- Cover that keeps fanfold paper on a tractor's moving feed pins.
- Datum: hinge line; x along it from the drive shaft, y inward over the paper, z toward the belt (mm).
- Hinge sockets: ⌀2.7 through a fixed ear, x 42.6 to 45.6; ⌀2.2 through a wall, x 12.2 to 14.4. The ear reaches y 4.4 and z −2.8.
- Belt face: z 1.24. Feed pins: ⌀3.2, in a row at y 11.1, tips at z −1.9.
- Frame underside, usable as a stop: z 1.5, y up to 4.4, x 20 to 56.
- To be passed at every angle: the frame's box round the drive shaft, x −12.7 to 14.4, whose feet reach y 4.4 and z −5; and the lock lever behind the hinge, from y −3.3 outward, x 26 to 56, down to z −17.
- Spring: ⌀1.2 wire hook entering from the x 55 end, pulling toward +z with 12 N. It must hold the cover both shut and open.
- Paper: up to 0.4 thick.
- Opens at least 80°, fits without tools and stays on its hinge at every angle.
- Quantity: 100,000 a year.

The cover needs a smooth paper face, small hinge pins and a flexible catch, all in one piece. Injection-moulded polycarbonate suits this. The body is 3.7 mm deep and cored to a 1.8 mm plate.

Two stops, 0.86 mm high, meet the frame's underside and leave a 0.6 mm gap over the belt. A 4.6 mm slot clears the 3.2 mm feed pins and keeps paper supported on both sides of them.

The spring's hole is 2.3 mm inboard of the hinge and 1.6 mm behind it. As the cover opens, the hole crosses the hinge line at atan(2.3 / 1.6) = 55°, after which the same pull holds the cover open.

The hinge pins slide in from one end. A tongue, 15.4 mm long and 1.2 mm thick, is pressed aside by the ear and then snaps in behind it. With the lid's body on the ear's other side, this leaves 0.2 to 0.3 mm of end play.

The part in CadQuery (millimetres):

```python
"""Lid."""

import math
import cadquery as cq

DRAFT = 1
PLAY = 0.2
EDGE = 0.2
PIN_PITCH = 12.7
BAND = 0.75
CORD = 0.4
PINS, TEETH_PER_PIN, WHEEL_TEETH = 12, 4, 20  # five pins, 63.5 of paper, a turn
TOOTH_PITCH = PIN_PITCH / TEETH_PER_PIN
PITCH_R = WHEEL_TEETH * TOOTH_PITCH / (2 * math.pi)
RUN = (PINS * PIN_PITCH - WHEEL_TEETH * TOOTH_PITCH) / 2
TAKE_UP = 0.3  # uses up the wheels' bearing play, and leaves about 2 N of tension in the belt
CENTRES = RUN + TAKE_UP
BELT_IN = PITCH_R - CORD / 2
BELT_OUT = BELT_IN + BAND
FLOOR, BACK, INNER = -6.7, -9.1, -17.7  # the floor's level is also the paper's edge guide
PIN_ROW = (BACK + INNER) / 2
BOTTOM = -10.4
WALL = 1.7
BOX_RIGHT = 14.4
CORE_SLOTS = [(-10.8, -12.1, 0.5, -10.1), (1.9, -12.1, 12.2, -10.1)]
HINGE_Y, HINGE_Z, NEAR_PIN_D, FAR_PIN_D = -11.9, -2.3, 2.5, 2  # in the frame
EAR_LEFT = 42.6
EAR_RIGHT = 45.6
SOCKETS = [(EAR_LEFT, NEAR_PIN_D), (CORE_SLOTS[1][2], FAR_PIN_D)]
EAR_NOTCH = 5.6
CATCH_ROOT, CATCH_TIP, CATCH_LOW, CATCH_HIGH, CATCH_SLOT, CATCH_FILLET = 27, EAR_LEFT - PLAY, 2, 3.2, 1.4, 0.6
# overlapping rectangles, each with the radius and the choice of its rounded corners
NOTCH = [(CATCH_ROOT, -3, 44, CATCH_LOW, CATCH_FILLET, "<X and >Y"),
         (CATCH_ROOT, CATCH_HIGH, 44, CATCH_HIGH + CATCH_SLOT, CATCH_FILLET, "<X"),
         (CATCH_TIP, -3, EAR_RIGHT + PLAY / 2, EAR_NOTCH, 0.3, ">X and >Y"),
         (CATCH_TIP - PLAY, CATCH_HIGH + CATCH_SLOT / 2, 44, EAR_NOTCH, 0.3, "<X and >Y")]
PAPER_GAP = 0.6
PIN_SLOT = 4.6
LID_PLATE = 1.8
SLOT_END = 1.8
LID_FACE, LID_BACK = -BELT_OUT - PAPER_GAP - HINGE_Y, -3.1
LID_RIGHT, LID_TAIL, LID_EDGE, LID_NOSE, LID_STEP = 55.1, -1.6, 25.3, 3, BOX_RIGHT + 0.3
LID_LEFT = CENTRES - LID_RIGHT
LID = [(LID_LEFT, 6.9, LID_RIGHT, LID_EDGE, 1, ">Y"),
       (LID_STEP, -1.1, 30, 15),
       (20, -0.8, LID_RIGHT, 15, 0.5, ">X and <Y")]
LID_TAIL_OUTLINE = [(18.7, LID_TAIL), (48.5, LID_TAIL), (53, 0.8), (53, 15), (18.7, 15), (18.7, LID_TAIL)]
LID_POCKETS = [(-7.5, 15.2, 52, 23.1), (20.3, 0.4, CATCH_ROOT - WALL, 7), (CATCH_ROOT, 5.8, 40.5, 7.6), (47.6, 4.6, 52.4, 7.2)]
LID_CORNER, TAIL_BEVEL = (13, -3, 18.7, 0.8), 0.9  # the lid is thin at the far pin; its tail is bevelled to pass frame and lever
GAP_STOPS, GAP_STOP_SIZE = (22, 47.6), (3, 1.1)
LID_RIB, LID_RIB_HEIGHT = (16.9, 0.8, 18.4, 15), 2.3  # it runs on across the slot, below the pins' tips
LIFTING_RIB = (12, 23.4, 32, 24.9)
SPRING_HOLE, SPRING_MOUTH_D = (2.3, -1.6), 2  # inboard of the hinge when shut, outboard when open
EYE_D, EYE_LEFT, EYE_RIGHT = 1.4, 46.8, 48.3  # the hook bears only here, beside the ear


def span(x0, y0, x1, y1, radius=0, corners=None):
    """Sketches a rectangle from corner to corner."""
    sketch = cq.Sketch().push([((x0 + x1) / 2, (y0 + y1) / 2)]).rect(x1 - x0, y1 - y0).reset()
    if radius:
        sketch = sketch.vertices(corners).fillet(radius).reset()
    return sketch


def drafted(sketch, z, amount):
    """Extrudes a sketch from level z so that it narrows by the draft angle."""
    return cq.Workplane("XY", origin=(0, 0, z)).placeSketch(sketch).extrude(amount, taper=DRAFT)


def eye_core():
    """The spring's hole in the lid; it widens toward its mouth, so that the hook may tilt."""
    return (
        cq.Workplane("XY", origin=(0, *SPRING_HOLE))
        .polyline([(EYE_LEFT, 0), (LID_RIGHT, 0), (LID_RIGHT, SPRING_MOUTH_D / 2), (EYE_RIGHT, EYE_D / 2), (EYE_LEFT, EYE_D / 2)])
        .close()
        .revolve(360, (0, 0, 0), (1, 0, 0))
    )


lid = drafted(cq.Sketch().polygon(LID_TAIL_OUTLINE), LID_BACK, LID_FACE - LID_BACK)
for area in LID:
    lid = lid.union(drafted(span(*area), LID_BACK, LID_FACE - LID_BACK))

# lead-ins for the paper at both ends and along the free edge, and the bevels that let the tail turn
bulge = 1 - math.sqrt(0.5)
for x, inward in ((LID_LEFT, LID_NOSE), (LID_RIGHT, -LID_NOSE)):
    lead_in = (
        cq.Workplane("XZ")
        .moveTo(x, LID_FACE - LID_NOSE)
        .lineTo(x, LID_FACE)
        .lineTo(x + inward, LID_FACE)
        .threePointArc((x + inward * bulge, LID_FACE - LID_NOSE * bulge), (x, LID_FACE - LID_NOSE))
        .close()
        .extrude(LID_EDGE, both=True)
    )
    lid = lid.cut(lead_in)
bevels = [[(LID_EDGE - 2, LID_FACE), (LID_EDGE, LID_FACE - 1), (LID_EDGE, LID_FACE)]]
for z, inward in ((LID_FACE, -TAIL_BEVEL), (LID_BACK, TAIL_BEVEL)):
    bevels.append([(LID_TAIL, z + inward), (LID_TAIL + TAIL_BEVEL, z), (LID_TAIL, z)])
for bevel in bevels:
    lid = lid.cut(cq.Workplane("YZ").polyline(bevel).close().extrude(LID_RIGHT, both=True))

# slot for the feed pins, notch for the frame's ear and round the catch, coring
slot_y = HINGE_Z - PIN_ROW
pin_slot = (LID_LEFT + SLOT_END, slot_y - PIN_SLOT / 2, LID_RIGHT - SLOT_END, slot_y + PIN_SLOT / 2, 1.5)
for opening in (pin_slot, *NOTCH):
    lid = lid.cut(drafted(span(*opening), LID_FACE, LID_BACK - LID_FACE))
for pocket in (*LID_POCKETS, LID_CORNER):
    core = drafted(span(*pocket, 0.8), LID_BACK, LID_FACE - LID_PLATE - LID_BACK)
    lid = lid.cut(core.faces(">Z").edges().fillet(2 * EDGE))

# two round hinge pins, and the stops that set the paper gap
for x, d in SOCKETS:
    pin = cq.Workplane("YZ", origin=(x, 0, 0)).circle(d / 2).extrude(2 * (EAR_RIGHT - EAR_LEFT))
    lid = lid.union(pin.faces("<X").edges().chamfer(1.5 * EDGE))
stop_length, stop_width = GAP_STOP_SIZE
stop_y = HINGE_Z - FLOOR
for x in GAP_STOPS:
    stop = span(x - stop_length / 2, stop_y - stop_width, x + stop_length / 2, stop_y)
    lid = lid.union(drafted(stop, LID_FACE, BOTTOM - HINGE_Y - LID_FACE))

# ribs on the back, by which the lid is lifted, and the spring's hole
for rib in (LID_RIB, LIFTING_RIB):
    lid = lid.union(drafted(span(*rib, 0.3), LID_BACK, -LID_RIB_HEIGHT))
lid = lid.cut(eye_core())

result = lid
```
